Please design the block that joins the two rails of a camera slider at the drive end and carries the belt drive. Datum: x from the rails' ends, y from the centre plane, heights from the table.

- Rails: inner faces at y ±41, heights 16 to 40. M3 screws at x 12.5 and 25, height 26.25. A power strip in the top of each rail ends in an upright tag at (7, ±47.5), which is soldered from above to a lead that comes down from the housing at (11, ±45).
- Pulley axle: 4 mm h6 pin, 30 mm long, upright at (4, 13.5). Wheels reach down to height 19.
- Gear on the pulley: 46.6 mm across, heights 31 to 35.
- Motor plate: underside at 36, M3 screws at (-4, -19.5) and (-4, -27.5).
- Tension idler: on a 12 mm round foot, heights 12 to 18.5, centre moving from (12, -13.5) to (17, -13.5). An M3 screw pushes it from the carriage side; an M4 screw clamps it from below.
- Plastic housing: 100 mm wide, rests at height 43. M3 screws at (-4.5, ±43.5) and (24, ±37).
- Two 16 mm feet, 9 mm high.

The belt loads the axle with up to 140 N. The carriages come to x 43. 1,500 a year.

Everything that must stay aligned meets here: rails, axle, tensioner and motor plate. I therefore mill it from one piece of 6061 and anodise it, 38 mm along the rails and 106 mm wide.

The rails bear on two faces 82 mm apart, with 8 mm of M3 thread behind each screw. The axle's hole is 3.97 mm, so the h6 pin is tight, and it runs through the full 9.5 mm of floor. The pin's upper end is left free to locate the motor plate.

The floor lies at height 18.5, just under the wheels. A 49 mm round recess clears the gear, and a post left standing in the tray carries the motor plate at 36. The tensioner's foot slides in a 12.2 mm slot over a 3 mm floor, which has a 4.5 mm slot for the clamp screw. The pushing screw gets about 7 mm of thread before it enters the slot.

The feet go on the flat underside between the rails.

CAD program (CadQuery, mm):

```python
"""Drive block."""

import cadquery as cq

PITCH = {2: 0.4, 2.5: 0.45, 3: 0.5, 4: 0.7, 6: 1}
CORE = {2: 1.6, 2.5: 2.05, 3: 2.5, 4: 3.3, 6: 5}
CLEAR = {2: 2.4, 2.5: 2.9, 3: 3.4, 4: 4.5}
BLOCK_THREAD = 7.5
RAIL_IN = 41
RAIL_Z0 = 16
RAIL_Z1 = 40
TRACK_LOW = 21
TRACK_HIGH = 31.5
RAIL_SCREW_Z, DRIVE_SCREW_X = (TRACK_LOW + TRACK_HIGH) / 2, (12.5, 25)
WHEEL_Y = 13.5
PULLEY_X = 4
TENSION_X = 15
FLOOR_Z = 18.5
MODULE = 0.4
GEAR_TEETH = 115
GEAR_Z = 31
PLATE_Z = 36
PLATE_BOLTS = [(-4, -19.5), (-4, -27.5)]
AXLE_D = 4
AXLE_BORE = AXLE_D - 0.03  # the h6 axle is tight in the block, and a push fit in the pulley's bearings
BLOCK_X0, BLOCK_X1, BLOCK_Y, BLOCK_TOP, RIM_Y, RIM_Z, TRAY_Y = -8, 30, 53, 43, 50.2, 45, 33
FOOT_H = 9
HOUSING_BOLTS = [(-4.5, -43.5), (24, -37), (24, 37), (-4.5, 43.5)]
TAG_WINDOW = (2, 16, 42.5, 49.5)
SIDE_HOLE = (-4.5, 27.5, 2.5, 4)  # x, z, diameter, depth
TENSION_RANGE = (TENSION_X - 3, TENSION_X + 2)
NUT_D = 12
NUT_Z = 12
DRAW_Z = 15.5


def level(z):
    return cq.Workplane("XY", origin=(0, 0, z))


def block(x0, x1, y0, y1, z0, z1):
    """A box between limits."""
    middle = ((x0 + x1) / 2, (y0 + y1) / 2, (z0 + z1) / 2)
    return cq.Workplane("XY", origin=middle).box(abs(x1 - x0), abs(y1 - y0), abs(z1 - z0))


def tapped(where, d, depth, way=-1):
    """Blind threads; their core holes go two pitches deeper."""
    thread = where.circle(d / 2).extrude(way * depth)
    core = where.circle(CORE[d] / 2).extrude(way * (depth + 2 * PITCH[d]))
    return thread.union(core)


part = (
    block(BLOCK_X0, BLOCK_X1, -BLOCK_Y, BLOCK_Y, FOOT_H, RIM_Z)
    .edges("|Z")
    .chamfer(1)
    .edges("|X")
    .edges(">Z")
    .chamfer(RIM_Z - BLOCK_TOP)
    .cut(block(BLOCK_X0, BLOCK_X1, -RIM_Y, RIM_Y, BLOCK_TOP, RIM_Z))
)

for side in (-1, 1):  # seats of the rails
    part = part.cut(block(BLOCK_X0, BLOCK_X1, side * RAIL_IN, side * BLOCK_Y, FOOT_H, RAIL_Z0))
    seat = block(-1.2, BLOCK_X1 + 5, side * RAIL_IN, side * BLOCK_Y, 0, RAIL_Z1 + 1.2)
    part = part.cut(seat.edges("|Y").fillet(3.5))
    rail_screws = cq.Workplane("XZ", origin=(0, side * RAIL_IN, 0)).pushPoints(
        [(x, RAIL_SCREW_Z) for x in DRIVE_SCREW_X]
    )
    part = part.cut(tapped(rail_screws, 3, RAIL_IN - TRAY_Y, side))
    x, z, d, depth = SIDE_HOLE
    part = part.cut(
        cq.Workplane("XZ", origin=(x, side * BLOCK_Y, z)).circle(d / 2).extrude(side * depth)
    )

part = part.cut(block(BLOCK_X0, BLOCK_X1, -TRAY_Y, TRAY_Y, PLATE_Z, BLOCK_TOP))

tray_mid = (FLOOR_Z + PLATE_Z) / 2
tray = (  # leaves a post for the motor plate
    level(FLOOR_Z)
    .polyline(
        [
            (0, -TRAY_Y),
            (BLOCK_X1, -TRAY_Y),
            (BLOCK_X1, TRAY_Y),
            (BLOCK_X0 - 5, TRAY_Y),
            (BLOCK_X0 - 5, -15.5),
            (0, -15.5),
        ]
    )
    .close()
    .extrude(PLATE_Z - FLOOR_Z)
    .edges("|Z")
    .edges(cq.selectors.NearestToPointSelector((0, -TRAY_Y, tray_mid)))
    .fillet(5.5)
    .edges("|Z")
    .edges(cq.selectors.NearestToPointSelector((0, -15.5, tray_mid)))
    .fillet(3)
)
part = part.cut(tray)

part = part.cut(
    level(BLOCK_TOP)
    .center(PULLEY_X, WHEEL_Y)
    .circle((MODULE * GEAR_TEETH + 3) / 2)
    .extrude(-(BLOCK_TOP - GEAR_Z + 1))
)
part = part.cut(
    level(FLOOR_Z).center(PULLEY_X, WHEEL_Y).circle(AXLE_BORE / 2).extrude(FOOT_H - FLOOR_Z)
)

for z, width in ((FOOT_H, CLEAR[4]), (NUT_Z, NUT_D + 0.2)):  # a set screw pushes the idler's nut along, a screw from below clamps it
    part = part.cut(
        level(z)
        .center(sum(TENSION_RANGE) / 2, -WHEEL_Y)
        .slot2D(TENSION_RANGE[1] - TENSION_RANGE[0] + width, width)
        .extrude(FLOOR_Z - z)
    )
part = part.cut(
    cq.Workplane("YZ", origin=(BLOCK_X1, -WHEEL_Y, DRAW_Z))
    .circle(3 / 2)
    .extrude(TENSION_RANGE[1] - BLOCK_X1)
)

part = part.cut(tapped(level(PLATE_Z).pushPoints(PLATE_BOLTS), 3, BLOCK_THREAD))
part = part.cut(tapped(level(BLOCK_TOP).pushPoints(HOUSING_BOLTS), 3, BLOCK_THREAD))

# the strips' tags are soldered through these windows
window = block(*TAG_WINDOW, RAIL_Z1, BLOCK_TOP).edges("|Z").fillet(3.3)
part = part.cut(window).cut(window.mirror("XZ"))

result = part
```
